Servo motors sent by parcel need their power contacts kept clean and straight until the customer pulls a cap off by hand. The cap goes over a shroud 15 x 8.2 mm outside and 4.6 mm high, with 1.6 mm corner radii and half a degree of draft, and comes to rest on the flat base round it; the highest contact ends 0.2 mm below the shroud's rim, screws in the base begin 8.7 mm to each side of the shroud's middle and 4.7 mm in front of or behind it, and there is 15 mm of free height. It sees only handling and knocks, and 100,000 are used a year.

It must hold without a latch and still come off by hand, so it is moulded in TPE and stretches onto the shroud. The opening is 14.6 x 7.8 mm, which grips by 0.2 mm a side, and a 0.5 mm chamfer at its mouth starts it over the rim.

The room inside is 4.8 mm deep, 0.2 more than the shroud. The cap therefore rests on the base, and its roof stays off the contacts.

Outside it is 17.4 x 11.2 mm, with walls of 1.4 and 1.7 mm just above the chamfer. It rises to 8.5 mm in a rounded crown that fingers can hold. A cone hollows the crown from below, so the middle is 1.5 mm thick and not a solid lump that would sink as it cools. There is no undercut, so one plain core forms the inside and the cap strips straight off it.

The model, in CadQuery:

```python
"""Power cap."""

import math
import cadquery as cq

DRAFT = 1
POWER_SHROUD = (15, 8.2, 4.6)
SHROUD_R = 1.6
POWER_CAP = (17.4, 11.2, 6.7, 1.9)
CAP_R, CAP_SHOULDER, CAP_LEAN, CAP_GRIP = 3, 2.4, 0.35, 0.2


def rounded(width, depth, radius, z=0):
    plan = cq.Sketch().rect(width, depth).vertices().fillet(radius).reset()
    return plan.moved(cq.Location(cq.Vector(0, 0, z)))


def lofted(sections):
    wires = [face.outerWire() for section in sections for face in section]
    return cq.Workplane(obj=cq.Solid.makeLoft(wires))


def drafted_box(width, depth, radius, z, height, angle=DRAFT):
    """A rounded box from z up that narrows by the draft angle."""
    return (
        cq.Workplane("XY", origin=(0, 0, z))
        .placeSketch(rounded(width, depth, radius))
        .extrude(height, taper=angle)
    )


def cap_outside(size):
    width, depth, height, drip = size
    lean = CAP_LEAN

    skirt = [
        rounded(width - 2 * inset, depth - 2 * inset, CAP_R, z)
        for inset, z in ((0, 0), (lean, height - CAP_SHOULDER))
    ]

    shoulder = []
    for angle in (0, 20, 40, 60, 78):
        inset = lean + CAP_SHOULDER * (1 - math.cos(math.radians(angle)))
        top = (width - 2 * inset, depth - 2 * inset, CAP_R - (inset - lean) / 3)
        rim = height - CAP_SHOULDER * (1 - math.sin(math.radians(angle)))
        shoulder.append(rounded(*top, rim))

    crown = []
    for share, rise in ((1, 0), (0.8, 0.14), (0.6, 0.36), (0.42, 0.68), (0.25, 0.91), (0.08, 1)):
        across = top[1] * share
        radius = min(top[2] + (top[1] - across) / 3, 0.48 * across)
        crown.append(rounded(top[0] * share, across, radius, rim + drip * rise))

    return lofted(skirt).union(lofted(shoulder)).union(lofted(crown))


def cap_room(size):
    return drafted_box(size[0] - 2 * CAP_GRIP, size[1] - 2 * CAP_GRIP, SHROUD_R, 0, size[2] + 0.2, angle=DRAFT / 2)


size = POWER_CAP
over = POWER_SHROUD

outside, room = cap_outside(size), cap_room(over)
hollow = cq.Solid.makeCone(over[1] / 2 - 0.5, 1, size[3] + 0.5, pnt=cq.Vector(0, 0, over[2]))
cap = outside.cut(room).cut(cq.Workplane(obj=hollow))

mouth = cap.faces("<Z").val().innerWires()[0].Edges()
cap = cap.newObject(mouth).chamfer(CAP_GRIP + 0.3)

result = cap
```
